Sealant drips and fingers must be kept out of a short vertical axis. Take the underside of your piece and the axis's centre line as datum.

It rests on two end blocks. Their M3 threads are 217.8 mm apart along the axis and 16 mm to each side of the centre line. The blocks' outer faces are 231.6 mm apart, 7.8 mm beyond the upper threads and 6 mm beyond the lower ones, and at the upper one a motor plate begins 0.4 mm further out, so don't go beyond them. The axis's side walls stop 16 mm below the datum, 27 to 30 mm from the centre line.

A carriage runs underneath, 2 mm below the datum. Its ears pass up both sides, with 46 mm between them, and carry a plate that sweeps across 8 mm above the datum. Nothing may touch either of them, even when someone leans a hand on the middle with 50 N. Yearly need: 30.

The 2 mm gap to the carriage sets the thickness. As a flat aluminium bar, 44 mm wide and 5 mm thick, the piece bends 50 x 217.8³ / (48 x 69,000 x 458) = 0.34 mm under the hand. A 2 mm sheet would bend about 5 mm and rub.

Flat 6061 bar, 50 x 5 mm, is sawn to 230.8 mm, milled to width, drilled, counterbored and anodised. The length leaves 0.4 mm at each end inside the blocks' outer faces. A width of 44 mm leaves 1 mm to each ear.

The bar shuts only the front, and so doesn't keep fingers out. On each side a slot 16 mm high stays open above the side wall, and a finger fits in and can be crushed by the carriage. No rigid edge can close it, because the carriage's arms, 12 mm high, run through it, and a brush would touch them. The axis may therefore move only while the cell's guard and light curtain keep hands away. Both are open above: the slots begin about 130 mm below the top of the curtain's field and 420 mm behind it, and an arm reaches that far over it. So the guard's designer is asked for a clear roof over the working space, 1650 mm above the floor to clear the sealant hose, with panes from its edges down to the guard and to the top of the curtain's field. Until it is fitted, the axis mustn't run with anyone in reach.

The four screw heads mustn't eat into the room above, so each sits in a 7 mm pocket 3 mm deep, with 2 mm of metal and a 3.4 mm hole under it. An M3 button head is under 2 mm high and disappears. The sweeping plate then clears the whole surface by 3 mm.

The model, in FreeCAD:

```python
"""Z cover.

x runs down the axis from the upper block's inner face, and y across it from the centre line.
z rises from the axis's mounting face: the cover's underside, the brief's datum, is at z = 64.
"""

import FreeCAD as App
import Part
from FreeCAD import Vector

BOTH = (-1, 1)
CLEAR = {3: 3.4}
B708_WIDE = 7
COVER_UNDER = 64
SHOULDER = 4
PILOT = 2
CAP_GAP = 0.4

half, span, end_t, cover_y = 30, 204, 12, 16
housing = SHOULDER + 2 * B708_WIDE - PILOT
cover_half = half - 8
face = CAP_GAP - housing  # the cap seats on the outer rings alone
ends = (face / 2, span + end_t / 2)
Z_COVER_T = 5


def holes(points, d, depth):
    """Holes down into the face that looks up."""
    return [Part.makeCylinder(d / 2, depth, at - Vector(0, 0, depth)) for at in points]


def pairs(xs, y, z, middle=0):
    return [Vector(x, middle + s * y, z) for x in xs for s in BOTH]


start, end = face + CAP_GAP, span + end_t - CAP_GAP
top = COVER_UNDER + Z_COVER_T
cover = Part.makeBox(end - start, 2 * cover_half, top - COVER_UNDER, Vector(start, -cover_half, COVER_UNDER))
cover = cover.cut(holes(pairs(ends, cover_y, top), 7, top - COVER_UNDER - 2))
cover = cover.cut(holes(pairs(ends, cover_y, COVER_UNDER + 2), CLEAR[3], 2))

result = cover
Part.show(result)
```
